- Closes the top and upper back of a bench machine between its two side covers, and carries the terminals of its welding cables.
- Datum: x from the machine's middle, y rearward from its deck's front edge, z up from the bench.
- The covers stand 556 mm apart. Their ledges, top at z 807.5, have M4 threads at x ±268, y 255, 415 and 575. Their rear flanges, at y 605.5, have M4 nuts at x ±270, z 630.
- A hinged hood ends at y 204. Its hinges' M4 screws pass through into the ledges at x ±218 and ±248, y 218.
- Terminal plate on the outside of the back: M4 on 240 x 56 mm, centred on x 110, z 720; about 3 kg with its cables.
- Lamp underneath: M4 at x ±180, y 320.
- The back stays open below z 580, for access to a motor.
- 200 a year; painted to match the covers.

Top and back meet in one straight line, so a single sheet with a single bend makes both. It is laser-cut from 1.5 mm DC01 steel, bent and powder coated. No seam is left at the rear edge, and the bend stiffens the sheet just above the terminals.

It is 554 mm wide, which leaves 1 mm to each cover. The top lies on the ledges and starts at y 206, 2 mm behind the hood. The back lies against the covers' flanges and ends at z 605: low enough to take the screws at z 630, and high enough to leave the motor open.

All holes are plain 4.5 mm clearance holes, cut with the outline. The threads are in the neighbours. The hinges' screws only clamp the sheet on their way into the ledges, so the hood's torque does not bend it.

The part in CadQuery (millimetres):

```python
"""Roof."""

import cadquery as cq

CLEARANCE = {3: 3.4, 4: 4.5, 5: 5.5, 6: 6.6, 8: 9}
SHEET = 1.5
COLUMN_Y = 547
COLUMN_D = 114
TERMINAL_X = 110
TERMINAL_Z = 720
TERMINAL_HOLES = (120, 28)
COVER_X = 323
COVER_W = 45
TOP_Z = 809
COVER_BACK = COLUMN_Y + COLUMN_D / 2 + SHEET
ROOF_SCREW_X = 268
ROOF_SCREW_Y = (255, 415, 575)
ROOF_DROP_Z, ROOF_BACK_SCREW = 605, (270, 630)
HOOD_X = COVER_X - COVER_W - 1
HINGE_X = 233
HINGE_Y = 205
HINGE_HOLES = (15, 13)
LAMP_Y = 320
LAMP_SCREW_X = 180


def both(half, about=0):
    return (about - half, about + half)


def grid(xs, ys):
    """Every combination of the given coordinates."""
    return [(x, y) for x in xs for y in ys]


back = COVER_BACK + SHEET
bend = 2 * SHEET

top_holes = (
    grid(both(ROOF_SCREW_X), ROOF_SCREW_Y)
    + grid(both(LAMP_SCREW_X), [LAMP_Y])
    + grid([x for at in both(HINGE_X) for x in both(HINGE_HOLES[0], at)], [HINGE_Y + HINGE_HOLES[1]])
)
back_holes = grid(both(ROOF_BACK_SCREW[0]), [ROOF_BACK_SCREW[1]]) + grid(
    both(TERMINAL_HOLES[0], TERMINAL_X), both(TERMINAL_HOLES[1], TERMINAL_Z)
)

result = (
    cq.Workplane("YZ")
    .moveTo(back, ROOF_DROP_Z)
    .lineTo(back, TOP_Z - bend)
    .tangentArcPoint((-bend, bend))
    .lineTo(HINGE_Y + 1, TOP_Z)
    .lineTo(HINGE_Y + 1, TOP_Z - SHEET)
    .lineTo(back - bend, TOP_Z - SHEET)
    .tangentArcPoint((bend - SHEET, SHEET - bend))
    .lineTo(back - SHEET, ROOF_DROP_Z)
    .close()
    .extrude(HOOD_X, both=True)
    .copyWorkplane(cq.Workplane("XY", origin=(0, 0, TOP_Z)))
    .pushPoints(top_holes)
    .circle(CLEARANCE[4] / 2)
    .cutBlind(-SHEET)
    .copyWorkplane(cq.Workplane("XZ", origin=(0, back, 0)))
    .pushPoints(back_holes)
    .circle(CLEARANCE[4] / 2)
    .cutBlind(SHEET)
)
```
